- Holds and insulates the release coil of a small electromagnetic brake.
- Coil: 760 turns of 0.3 mm wire, 0.33 mm over the enamel; 24 V DC, about 23 W while the brake is released.
- Datum: the axis and the floor of a ring-shaped groove in the steel yoke, in which the spool is bonded.
- Groove: 36 mm inner and 49 mm outer diameter, 19 mm deep. A moving steel plate closes on its open end, and nothing may stand out.
- Both coil ends leave through a 3.5 mm hole in the floor, 21.4 mm from the axis.
- Must resist the coil's heat and be flame retardant.
- Each motor has one; 20,000 a year.

Every tenth of a millimetre of wall takes copper away, so walls are as thin as the material fills well: 0.8 to 1 mm, in PBT-GF30 V0, which stands the heat and is flame retardant.

The spool is 36.2 mm inside and 48.6 mm outside, a slip fit in the groove. At 18.5 mm long it stays 0.5 mm below the rim. Between the cheeks remains a room of 5.2 by 16.5 mm, or 86 mm². The wire needs 760 × 0.33² = 83 mm², so it has to be wound in neat layers.

It is injection moulded with two slides for the winding room. The cheeks' inner faces slope by 0.2 mm to let the slides out, and their feet have a 0.3 mm radius. The bore has a little draft as well. One 3.5 mm hole in the lower cheek matches the hole in the yoke's floor.

By the hole alone, only the coil's inner end could leave. The hole reaches 21.4 + 1.75 = 23.15 mm from the axis and the full winding, at about 23.7 mm, covers it; round the cheek's rim there is only 0.2 mm to the groove, too little for 0.33 mm wire. So the lower cheek has a slot 1 mm wide, through its whole thickness, from the hole out to the rim. The outer end runs in it beneath the winding, in a thin sleeve of at most 0.7 mm outside that keeps it off the steel.

CAD program (CadQuery, mm):

```python
"""Brake spool."""

from math import cos, radians, sin
import cadquery as cq

COIL_R = (18, 24.5)
SPOOL_WALL, SPOOL_L = 0.8, 18.5
LEAD_HOLE, LEAD_HOLE_R, LEAD_HOLE_ANGLE = 3.5, 21.4, 45
LEAD_SLOT_W = 1     # from the hole to the rim: the coil's outer end runs in it, sleeved, beneath the winding


def polar(r, angle):
    return r * cos(radians(angle)), r * sin(radians(angle))


CHEEK_RISE, CHEEK_ROOT_R = 0.2, 0.3     # draft of the cheeks' inner faces, and the radius at their foot
LEAD_HOLE_AT = polar(LEAD_HOLE_R, LEAD_HOLE_ANGLE)
SPOOL_R, SPOOL_DRAFT = (COIL_R[0] + 0.1, COIL_R[1] - 0.2), 0.2
SPOOL_CORE_R = SPOOL_R[0] + SPOOL_WALL + SPOOL_DRAFT

r0, r1, w = *SPOOL_R, SPOOL_WALL
spool = (
    cq.Workplane("XZ")
    .polyline([(r0, 0), (r1, 0), (r1, w), (SPOOL_CORE_R, w + CHEEK_RISE), (SPOOL_CORE_R, SPOOL_L - w - CHEEK_RISE),
               (r1, SPOOL_L - w), (r1, SPOOL_L), (r0 + SPOOL_DRAFT, SPOOL_L)])
    .close()
    .revolve(360, (0, 0), (0, 1))
    .edges(cq.selectors.RadiusNthSelector(2))     # the feet of the cheeks
    .fillet(CHEEK_ROOT_R)
)

lead_slot = (
    cq.Workplane("XY")
    .box(COIL_R[1] - LEAD_HOLE_R, LEAD_SLOT_W, 4, centered=(False, True, True))
    .rotate((0, 0, 0), (0, 0, 1), LEAD_HOLE_ANGLE)
    .translate((*LEAD_HOLE_AT, 0))
)

spool = (
    spool.copyWorkplane(cq.Workplane("XY", origin=(0, 0, 1)))
    .pushPoints([LEAD_HOLE_AT])
    .hole(LEAD_HOLE, 2)
    .cut(lead_slot)
)

result = spool
```
